- Passes the earth connection to a turning cable drum: 23 turns out, 23 back, many times a day.
- Datum: the drum's axis and the front face of a 3 mm insulating plate that turns with the drum and carries this part. Slots can be cut in the plate to suit.
- Two spring-loaded copper contacts, 5 mm across, rub on the front at 25 mm radius on opposite sides. Each presses with about 2 N and may wander 0.5 mm.
- The lead ends in a push-on receptacle for a 6.3 x 0.8 mm flat tab, and is fitted behind the plate.
- Room: outside the plate's 13.5 mm bore radius. The next pole's metal starts at 31.6 mm radius and must stay 3 mm away.
- No current in normal use. In an earth fault it carries the fault current of a 400 V circuit, with 1 mm² cores in the cable, until the breaker, set to 4.3 A, trips.
- Greased, indoors.
- 20,000 a year; no loose fasteners near live parts.

One stamping does the whole job: track, terminal and fastening. It is 0.8 mm brass, because that is the thickness the receptacle wants, and brass conducts and forms well.

The track runs from 22 to 28 mm radius. Its 6 mm width carries the 5 mm contact, and its edge stays 3.6 mm from the next pole.

Six tongues, 60° apart and 6.3 mm wide, leave the inner edge and bend back through the plate. Inward is the free side, away from the next pole. One is the lead's tab: it reaches 10 mm behind the plate and has a hole in which the receptacle locks. The other five are claws, folded outward behind the plate once the ring is in place, so no screws are needed. The bends have an inner radius of one thickness. The burr belongs on the side away from the contacts.

The receptacle is pushed on from behind, and the nearest claws are 60° to either side of the tab. A push of 50 N, usual for this size, would lift the 43 mm of track between them off the plate and bend it at 420 MPa or more, past the brass's yield. So the receptacle goes on before the plate joins the drum: the plate lies face down on a jig, where a block, 6 mm wide, backs the track in front of the tab. The push then bends only the 2 mm between track and tab, at about 150 MPa, and the brass is ordered half-hard to bear that.

In an earth fault the brass is no bottleneck: even beside the hole, the tab's 3.6 mm² conducts like 1 mm² of copper, as much as the cable's core. The weak spot is the two contacts. They have yet to be tested on the ring, behind the breaker, at the highest fault current of the supply.

CAD program (OpenSCAD, mm):

```openscad
// Slip ring PE. A block backs the track in front of the tab while the receptacle is pushed on.

$fn = 96;

WALL = 3;
RING_W = 6;
RING_T = 0.8;
RING_Z = 31;
RING_PITCH = 12;
RINGS = [for (k = [0:4]) 22 + k * RING_PITCH];
// 6.3 x 0.8 flat tab, IEC 61210
TAB_W = 6.3;
TAB_END = 18;
TAB_IN = 2;
TAB_DETENT = [1.8, 4.5];
CLAW_PITCH = 60;
CLAW_L = 3.5;
TAB_BEND = 1.5 * RING_T;
BEND_IN = TAB_BEND - RING_T / 2;
BEND_OUT = TAB_BEND + RING_T / 2;

CLAW_Z = -WALL - RING_T / 2;
CLAW_END = CLAW_Z - CLAW_L + (2 - PI / 2) * TAB_BEND; // before it is folded
r = RINGS[0];
folded = true;

x = r - TAB_IN;

function arc(centre, radius, from, to, n = 24) = [
    for (i = [0:n])
        let (a = from + (to - from) * i / n)
            centre + radius * [cos(a), sin(a)]
];

module washer(bore, d, t) {
    linear_extrude(t)
        difference() {
            circle(d = d, $fn = 192);
            circle(d = bore, $fn = 192);
        }
}

// A strip that leaves a ring inward, bends down to z = end and, with a foot, folds back outward.
module ring_tab(r, end, foot = 0) {
    x = r - TAB_IN;
    x_in = x + RING_T / 2;
    x_out = x - RING_T / 2;
    low = end - RING_T / 2;
    high = end + RING_T / 2;
    bend = [x + TAB_BEND, -BEND_IN];
    fold = [x + TAB_BEND, end + TAB_BEND];

    rotate([90, 0, 0])
        linear_extrude(TAB_W, center = true)
            polygon(concat(
                [[r + 1, RING_T]],
                arc(bend, BEND_OUT, 90, 180),
                foot > 0
                    ? concat(
                        arc(fold, BEND_OUT, 180, 270),
                        [[x + foot, low], [x + foot, high]],
                        arc(fold, BEND_IN, 270, 180)
                    )
                    : [[x_out, end], [x_in, end]],
                arc(bend, BEND_IN, 180, 90),
                [[r + 1, 0]]
            ));
}

module claw() {
    if (folded)
        ring_tab(r, CLAW_Z, CLAW_L);
    else
        ring_tab(r, CLAW_END);
}

module detent() {
    translate([x, 0, TAB_END - RING_Z + TAB_DETENT[1]])
        rotate([0, 90, 0])
            cylinder(d = TAB_DETENT[0], h = 2 * RING_T, center = true);
}

union() {
    difference() {
        ring_tab(r, TAB_END - RING_Z);
        detent();
    }
    washer(2 * r, 2 * (r + RING_W), RING_T);
    for (a = [CLAW_PITCH : CLAW_PITCH : 360 - CLAW_PITCH])
        rotate([0, 0, a])
            claw();
}
```
